- One layer of the toothed rotor cores in a two-phase stepper motor that makes 200 steps a turn.
- Datum: the motor's axis.
- Stator: bore 26 mm, eight poles with teeth 0.62 mm wide; the air gap is to be 0.05 mm a side.
- Shaft: knurled seat 5.25 mm over its crests; the layer must first pass a ground seat of 5.004 mm.
- Magnet: ring 24 mm outside and 5.4 mm inside, between two cores 8.5 mm long.
- The two cores stand back to back, and their teeth must end up half a pitch apart; the press can align them by pins.
- Layers must hold together as a core before pressing.
- 0.35 N m over both cores, 600 rpm; the flux in the teeth pulsates.
- Needed: 16 million a year.

With four steps to a tooth pitch, 200 steps need 50 teeth. Once ground, their tips are 0.62 mm wide, like those they face, with grooves 0.7 mm deep between them, and the outside is 25.9 mm, which leaves the 0.05 mm gap. It is ground once the rotor is assembled, because stacked stamped edges would not run true enough. A layer punched at 25.9 mm would leave nothing to grind: 0.1 mm off each side would open the gap to 0.15 mm. So the die cuts the outside at 26.1 mm, 0.1 mm more a side, with the grooves' flanks carried on out to it; the tips are 0.58 mm wide there.

The sheet is 0.5 mm M400-50A from a progressive die, so 17 layers make a core. Five half-sheared dimples, 1.5 mm across on a 9.3 mm radius, peg each layer into the next. Only 16 of the 17 are this part: the outermost is an end layer, pierced through to take the last pegs, so that none stands proud and one core does not lock to the next in the die. It is ground with the rest, so its designer is asked for the same 26.1 mm outside.

The 5.2 mm bore clears the ground seat by 0.1 mm a side and grips the knurl by 0.05 mm on the diameter.

Two 2 mm index holes on a 6 mm radius lie 1.8° off the teeth, a quarter of a pitch. Turn one core over, line up the holes on pins, and the two quarters add up to the half pitch. One die therefore serves both cores.

The model, in CadQuery:

```python
"""Rotor lamination."""

import math
import cadquery as cq

SHEET = 0.5
BORE_D, AIR_GAP = 26, 0.05  # bore honed to H6, rotor ground to h6
TOOTH_W = 0.62
ROTOR_GROOVE = 0.7
GROOVE_FLOOR_W, PUNCH_R = 0.66, 0.25
DIMPLE_D, DIMPLE_H, DIMPLE_GRIP = 1.5, 0.25, 0.02  # half-sheared interlocks
ROTOR_TEETH = 50
ROTOR_D = BORE_D - 2 * AIR_GAP  # as ground
GRIND_STOCK = 0.1  # a side, taken off once the rotor is assembled
CORE_BORE_D = 5.2  # H7; it passes 0.1 clear of the rear bearing's seat
ROTOR_DIMPLES, ROTOR_DIMPLE_R = 5, 9.3
HALF_TOOTH = 180 / ROTOR_TEETH
INDEX_D, INDEX_R, INDEX_ANGLE = 2, 6, HALF_TOOTH / 2


def polar(r, angle):
    return r * math.cos(math.radians(angle)), r * math.sin(math.radians(angle))


ROTOR_DIMPLE_PLACES = [polar(ROTOR_DIMPLE_R, k * 360 / ROTOR_DIMPLES) for k in range(ROTOR_DIMPLES)]
INDEX_PLACES = [polar(side * INDEX_R, INDEX_ANGLE) for side in (-1, 1)]


def groove_cutter(d, pitch, depth, over):
    """A groove between two teeth, on x at the diameter d; it goes inward by depth and runs out by over."""
    x, y = polar(d / 2, pitch / 2 - math.degrees(TOOTH_W / d))
    floor, out = d / 2 - depth, over / depth
    x_out, y_out = x + (x - floor) * out, y + (y - GROOVE_FLOOR_W / 2) * out
    return (
        cq.Workplane("XY")
        .polyline([(x_out, -y_out), (x_out, y_out), (floor, GROOVE_FLOOR_W / 2), (floor, -GROOVE_FLOOR_W / 2)])
        .close()
        .extrude(SHEET)
        .edges("|Z")
        .edges("<X")
        .fillet(PUNCH_R)
    )


groove = groove_cutter(ROTOR_D, 2 * HALF_TOOTH, ROTOR_GROOVE, 0.2).val()
grooves = (
    cq.Workplane("XY")
    .polarArray(0, HALF_TOOTH, 360, ROTOR_TEETH)
    .eachpoint(lambda loc: groove.moved(loc))
)

bumps = (
    cq.Workplane("XY", origin=(0, 0, SHEET))
    .pushPoints(ROTOR_DIMPLE_PLACES)
    .circle((DIMPLE_D + DIMPLE_GRIP) / 2)
    .extrude(DIMPLE_H)
)

result = (
    cq.Workplane("XY")
    .circle(ROTOR_D / 2 + GRIND_STOCK)  # as punched
    .circle(CORE_BORE_D / 2)
    .pushPoints(INDEX_PLACES)
    .circle(INDEX_D / 2)
    .extrude(SHEET)
    .cut(grooves)
    .pushPoints(ROTOR_DIMPLE_PLACES)
    .circle(DIMPLE_D / 2)
    .cutBlind(DIMPLE_H)
    .union(bumps)
)
```
